The controls of a driverless truck sit on one panel, flush in a recess of its plastic cover. The recess is 3 mm deep. Its floor is 209 high, 425 wide at the bottom and 541 at the top, with 16 mm corners; its sides slope outward, to 6.7 mm more all round at the face. Measured from a point 106 mm above the floor's lower edge, on the centreline, the cover is open behind from 95 mm below to 82 above, and at most 215 to each side. The panel holds a touch screen (case 196 x 122, body 162 x 94, M4 threads at ±90 and ±52), six 22 mm switches or lamps with heads up to 40 mm, and two M12 sockets. It must come off with everything on it. 200 a year.

A flat plate of 3 mm DC01, cut by laser and powder coated, fills the recess flush. Every hole comes from the same cut, so a changed layout costs no tool.

The outline follows the recess's floor with 2 mm of play: 205 high, 422 wide at the bottom and 536 at the top. At the face the sloping sides leave a groove 8.7 mm wide round it.

The screen takes the middle, in a cut-out of 164 x 96, with four screws from behind. Three 22.5 mm holes stand on each side, 162 mm from the centreline and at least 55 apart. Even 40 mm heads stay 15 mm from one another and 44 from the screen's case. The two 12.5 mm socket holes lie below the screen.

Four M5 screws near the corners reach the cover outside its opening. With their nuts off behind the cover, the panel lifts off complete.

The part in build123d (millimetres):

```python
"""Console plate."""

import math
from collections import namedtuple
from build123d import *

COVER_WALL = 3.6
CONSOLE_T, BUTTON_X, BUTTON_ROWS, SOCKETS = 3, 162, (48, -8, -63), [(-29, -80), (29, -80)]
CONSOLE_PLATE = [(211, -104, 14), (268, 101, 14)]
SCREEN_CUT = (164, 96)
CLEARANCE = {3: 3.4, 4: 4.5, 5: 5.5, 6: 6.6, 8: 9, 10: 11, 12: 13.5, 16: 17.5, 20: 22}
CAP_HEAD = {3: 5.5, 4: 7, 5: 8.5, 6: 10, 8: 13, 10: 16, 12: 18, 16: 24}
UP = (0, 0, 1)
DOWN = (0, 0, -1)
SIDES = (-1, 1)
CUT = Mode.SUBTRACT
HERE = Location()


def unit(a, b):
    return (Vector(*b[:2]) - Vector(*a[:2])).normalized()


def four(dx, dy):
    return [(x * dx, y * dy) for x in SIDES for y in SIDES]


def outline(corners, closed=True):
    """A wire through corners (x, y) or (x, y, radius)."""
    stops, edges = [], []
    for k, c in enumerate(corners):
        p, r = Vector(*c[:2]), c[2] if len(c) > 2 else 0
        if r and (closed or 0 < k < len(corners) - 1):
            u, v = unit(c, corners[k - 1]), unit(c, corners[(k + 1) % len(corners)])
            half = math.acos(u.dot(v)) / 2
            stops.append((p + u * (r / math.tan(half)), p + (u + v).normalized() * (r / math.sin(half) - r), p + v * (r / math.tan(half))))
        else:
            stops.append((p,))
    for k, stop in enumerate(stops):
        following = stops[(k + 1) % len(stops)][0]
        if len(stop) == 3:
            edges.append(Edge.make_three_point_arc(*stop))
        if (closed or k < len(stops) - 1) and (stop[-1] - following).length > 1e-6:
            edges.append(Edge.make_line(stop[-1], following))
    return Wire(edges)


def region(corners):
    face = Face(outline(corners))
    return face if face.normal_at().Z > 0 else -face


def both_x(half):
    """Corners given for x >= 0, and back along the -x side."""
    return half + [(-c[0], *c[1:]) for c in half[::-1] if c[0]]


def oblong(xs, ys, r=0):
    (x0, x1), (y0, y1) = sorted(xs), sorted(ys)
    return [(x0, y0, r), (x1, y0, r), (x1, y1, r), (x0, y1, r)]


def about(middle, size):
    return middle - size / 2, middle + size / 2


def spot(at, way=UP):
    return Location(Plane(at, z_dir=way))


def slab(corners, t, at=HERE, mode=Mode.ADD):
    extrude(at * region(corners), t, dir=Plane(at).z_dir, mode=mode)


def block(xs, ys, zs, r=0, mode=Mode.ADD):
    slab(oblong(xs, ys, r), abs(zs[1] - zs[0]), Pos(0, 0, min(zs)), mode)


def peg(d, zs, at=HERE, mode=Mode.ADD):
    with Locations(at * Pos(0, 0, sum(zs) / 2)):
        Cylinder(d / 2, abs(zs[1] - zs[0]), mode=mode)


def turned(profile, at=HERE, mode=Mode.ADD):
    """Revolves corners (radius, z) about the z of a place."""
    revolve(at * Location(Plane.XZ) * region(profile), Axis(at), mode=mode)


def holes(d, points, t):
    for p in points:
        peg(d, (-1, t + 1), Pos(*p), CUT)


Screws = namedtuple("Screws", "standard d length grip spots")


def cap_screws(d, length, grip, spots):
    return Screws("ISO4762", d, length, grip, list(spots))


def button_screws(d, length, grip, spots):
    return Screws("ISO7380", d, length, grip, list(spots))


def on(place, z, points, way=UP):
    return [place * spot((x, y, z), way) for x, y in points]


def clearance(screws, place=HERE, counterbore=0, sunk=0):
    """Their through holes in the piece that stands at place."""
    for s in screws.spots:
        peg(CLEARANCE[screws.d], (-screws.grip - 1, 1), place.inverse() * s, CUT)
        if counterbore:
            peg(CAP_HEAD[screws.d] + 2, (0, counterbore + 1), place.inverse() * s, CUT)
        if screws.standard == "ISO10642":
            turned([(0, sunk), (1.12 * screws.d + 0.2 + sunk, sunk), (0, -1.12 * screws.d - 0.2)], place.inverse() * s, CUT)


CONSOLE = Plane((1368, 0, 1176), x_dir=(0, 1, 0), z_dir=(1, 0, 1))
CONSOLE_AT = Location(CONSOLE) * Pos(0, 0, -CONSOLE_T)
CONSOLE_FACE = CONSOLE_AT * Pos(0, 0, CONSOLE_T)
CONSOLE_SCREWS = button_screws(5, 16, CONSOLE_T + COVER_WALL, on(CONSOLE_FACE, 0, both_x([(198, -88), (241, 84)])))
SCREEN_SCREWS = cap_screws(4, 8, CONSOLE_T, on(CONSOLE_AT, 0, four(90, 52), DOWN))

with BuildPart() as plate:
    slab(both_x(CONSOLE_PLATE), CONSOLE_T)
    block(about(0, SCREEN_CUT[0]), about(0, SCREEN_CUT[1]), (0, CONSOLE_T), 2, CUT)
    holes(22.5, [(s * BUTTON_X, v) for s in SIDES for v in BUTTON_ROWS], CONSOLE_T)  # IEC 60947-5-1, 22 mm
    holes(12.5, SOCKETS, CONSOLE_T)
    clearance(CONSOLE_SCREWS, CONSOLE_AT)
    clearance(SCREEN_SCREWS, CONSOLE_AT)

result = plate.part
```
